On the end of a 65 x 60 mm beam, this piece locates and holds the drive block of a linear module, which fits over it; the block has a 37 mm cross bore centred 36 mm from the beam's end and 31 mm below the mounting face, so no screw can reach the beam's threads through its front. The beam offers four M5 threads (21.5 mm either side of centre at 11 mm down, 26 mm at 36.5 mm) and two 3 mm dowels standing out 6 mm (27.5 mm at 17 mm down), and a 25 mm belt passes through in two runs whose backs lie 13.2 mm above and below the bore's axis and which may wander 0.75 mm sideways. The belt presses the block to the beam with up to 940 N, a 1.3 kg motor overhangs at one side, the block needs its metal from 51 mm down for buffers, and 300 pieces are made a year.

The block has to be fixed from somewhere other than its front, and its height must be certain. A plate of 6061, 64 x 45 x 10 mm, is milled from flat bar. It sits on the two dowels, with its four M5 heads sunk 5.4 mm so that the block can pass over them.

Its straight lower edge, 50 mm below the mounting face, is the seat for the block's height. Two M4 threads start at a 4 mm facet on that edge and run 45 degrees up toward the beam. One pair of screws thus pulls the block both up onto the edge and back against the beam. The facet lets drill and tap start square.

The belt's window is 29 mm wide and open at the bottom. The slanting threads lie 18.5 mm from the centre, with 2 mm of metal to the window. They pass 1 mm to the side of the lower screws' counterbores but also below them, which leaves about 3.5 mm of metal there.

The part in CadQuery (millimetres):

```python
"""Anchor plate. Dowelled and screwed to the body first, it pilots the drive block and holds it with no screw in that block's front."""

import math
import cadquery as cq

CLEAR = {3: 3.4, 4: 4.5, 5: 5.5}
COUNTERBORE = {3: 6, 4: 7.5, 5: 9}
SINK = {4: 4.4, 5: 5.4}
UPPER_PORT, LOWER_PORT = (21.5, -11), (26, -36.5)  # screw ports for M5
PORTS = [(side * y, z) for y, z in (UPPER_PORT, LOWER_PORT) for side in (-1, 1)]
DOWELS = [(-27.5, -17), (27.5, -17)]  # the beam's dowels, which locate the plate
DOWEL_D = 3
DOWEL_HOLE = 7
DOWEL_SLIP = DOWEL_D + 0.02
AXIS_Z = -31
ANCHOR_T, ANCHOR_W, ANCHOR_H, ANCHOR_Z = 10, 64, 45, -50  # ANCHOR_Z: its lower edge, the only seat that sets the block's height
ANCHOR_FACET = 4
ANCHOR_SCREW_Y = 18.5
ANCHOR_SLANT = 45
ANCHOR_WAY = cq.Vector(math.cos(math.radians(ANCHOR_SLANT)), 0, math.sin(math.radians(ANCHOR_SLANT)))
ANCHOR_CORNERS = [(side * ANCHOR_SCREW_Y, 0) for side in (-1, 1)]  # where the slanting threads' axes cross the plate's lower front edge, before the facet is cut
POCKET_R, ANCHOR_R = 5, 5.5  # corners of the window and of the plate
WINDOW_W = 29
WINDOW_H = 33

FRONT = cq.Plane(origin=(-ANCHOR_T, 0, 0), xDir=(0, -1, 0), normal=(-1, 0, 0))
SLANT = cq.Plane(origin=(-ANCHOR_T, 0, ANCHOR_Z), xDir=(0, 1, 0), normal=-ANCHOR_WAY)

window = (
    cq.Workplane("YZ")
    .center(0, AXIS_Z + WINDOW_H / 2 - ANCHOR_H / 2)
    .rect(WINDOW_W, ANCHOR_H)
    .extrude(-ANCHOR_T)
    .edges("|X")
    .fillet(POCKET_R)
)

facet = (
    cq.Workplane("XZ")
    .polyline([(-ANCHOR_T, ANCHOR_Z), (ANCHOR_FACET - ANCHOR_T, ANCHOR_Z), (-ANCHOR_T, ANCHOR_Z + ANCHOR_FACET)])
    .close()
    .extrude(ANCHOR_W / 2, both=True)
)

plate = (
    cq.Workplane("YZ")
    .center(0, ANCHOR_Z + ANCHOR_H / 2)
    .rect(ANCHOR_W, ANCHOR_H)
    .extrude(-ANCHOR_T)
    .edges("|X")
    .fillet(ANCHOR_R)
    .cut(window)
    .cut(facet)
    .copyWorkplane(cq.Workplane(FRONT))
    .pushPoints(PORTS)
    .cboreHole(CLEAR[5], COUNTERBORE[5], SINK[5], ANCHOR_T)
    .copyWorkplane(cq.Workplane("YZ"))
    .pushPoints(DOWELS)
    .hole(DOWEL_SLIP, DOWEL_HOLE)
    .copyWorkplane(cq.Workplane(SLANT))
    .pushPoints(ANCHOR_CORNERS)
    .hole(4, 2 * ANCHOR_T)
)

result = plate
```
